- Supports the end of a hardened 2.0 mm gear pin in a moulded servo housing.
- The seat is a blind hole in glass-filled nylon, 1.6 mm deep, in a boss 6.2 mm across. Its diameter can be moulded to suit.
- A steel gear turns on the pin next to the seat. Its end face must rub on this part and never on the nylon.
- The pin must slide in by hand, at some places blind, as the housing closes.
- Load: up to 165 N sideways at stall.
- Greased, some dust. Three in each servo, 90,000 a year.

A 2 mm pin straight in nylon would press on it with 165 / (2 x 1.6) = 52 MPa. A bush 4 mm across halves that to 26 MPa and still leaves about 1.1 mm of boss around it.

Brass C360 suits both jobs, as a seat for the pin and as a thrust face for a steel gear. It also turns fast from bar, which counts at 90,000 a year. One holding does the outside, the knurl and the reamed bore, so the bore is square to the thrust face.

The length is 1.8 mm, so 0.2 mm stands proud of the seat and keeps the gear off the plastic. The bore is 2.005 mm, a sliding fit. A 0.2 mm lead-in at the gear's end catches the pin when it enters blind. The knurl bites into a seat moulded 0.04 mm small.

The part in FreeCAD (millimetres):

```python
"""Bush. Knurled outside, so that it bites into its moulded seat."""

import FreeCAD as App
import Part
from FreeCAD import Vector

BREAK = 0.1
SMALL_LEAD_IN = 0.2
BUSH_BORE = 2.005
BUSH_D = 4
BUSH_L = 1.8


def lead_in(x, y, z, d, way, size):
    """The 45 degree mouth of a hole that runs from z in that way."""
    return Part.makeCone(d / 2 + size, d / 2 - 0.5 * size, 1.5 * size,
                         Vector(x, y, z), Vector(0, 0, way))


bush = Part.makeCylinder(BUSH_D / 2, BUSH_L)
bush = bush.makeChamfer(BREAK, [e for e in bush.Edges if isinstance(e.Curve, Part.Circle)])
bush = bush.cut(Part.makeCylinder(BUSH_BORE / 2, BUSH_L))
bush = bush.cut(lead_in(0, 0, BUSH_L, BUSH_BORE, -1, SMALL_LEAD_IN))

result = bush.removeSplitter()
Part.show(result)
```
